A vertical Tr8 x 2 screw sets a mower's cutting height, and this nut turns its rotation into the swing of a lever. It travels 26 mm in all, a few times a week, inside a sealed housing.

The lever ends in a fork: two cheeks 4 mm thick, 16.6 mm apart inside, each with a 6.2 mm wide slot, open at the end and closed toward the pivot, 3.5 mm from the screw's axis when the lever is level. The fork swings ±16° and must also stop the nut from turning. If the deck jams, the nut pushes with 290 N.

It also carries an 8 x 5 mm magnet, 14 mm from the screw's axis on the side away from the lever's pivot. A switch below reads it at the bottom of the travel, so nothing may hang more than 8 mm below the slot's centre. 20,000 a year.

The nut needs a thread, two pivots and a magnet holder, which one moulding in glass-filled nylon gives. It is moulded with a core hole and then tapped, since a 2 mm pitch thread is easier to hold that way.

The barrel is 14.2 mm across and 12 mm high, so six turns share the load: 290 N over about 130 mm² is 2.2 MPa. Two 6 mm trunnions reach 13 mm each way, right through the cheeks. Each takes 145 N about 3.2 mm from the barrel, or 22 MPa in bending.

A 2.4 mm fin widens the body to 16.1 mm, which centres it in the fork with 0.25 mm a side. The fin is too thin to stop the nut from turning: its corners reach 8.14 mm from the axis, and the cheeks stand at 8.3 mm. The trunnions do that within about 5°, against the slots' closed ends when the lever is level and against their sides when it is tilted. The magnet lies in a cup on a short bridge, over a 1 mm floor that keeps it from falling onto the switch. It is loose in its 8.15 mm seat, so it is glued in, or it would drop out when the mower is turned over. The underside is 6 mm below centre.

The model, in OpenSCAD:

```openscad
// Lift nut.

$fn = 96;
eps = 1;

MAGNET_D = 8;
MAGNET_T = 5;
MAGNET_SEAT = 8.15;
TRUNNION = 6;
TAIL_IN = 8.3;
NUT_MAGNET = 14;

bore = 8;

// A centred rectangle at z = 0, drawn up to h and leaning in by its draft.
module prism(size, h, draft = 1) {
    lean = 2 * h * tan(draft);
    linear_extrude(height = h, scale = [1 - lean / size[0], 1 - lean / size[1]])
        square(size, center = true);
}

// A round boss, d across at z = 0, leaning in toward h.
module peg(h, d, draft = 1) {
    cylinder(h = h, r1 = d / 2, r2 = d / 2 - h * tan(draft));
}

module half_nut() {
    peg(6, 14.2);
    prism([2.4, 2 * TAIL_IN - 0.5], 6);
}

difference() {
    union() {
        half_nut();
        mirror([0, 0, 1]) half_nut();

        rotate([90, 0, 0]) cylinder(h = 26, d = TRUNNION, center = true);
        translate([NUT_MAGNET, 0, 0]) mirror([0, 0, 1]) peg(6, MAGNET_D + 4);
        translate([0, -3, -2.5]) cube([NUT_MAGNET, 6, 2.5]);
    }

    cylinder(h = 12 + 2 * eps, d = bore, center = true);  // Tr8 x 2
    translate([NUT_MAGNET, 0, -MAGNET_T]) cylinder(h = MAGNET_T + eps, d = MAGNET_SEAT);
}
```
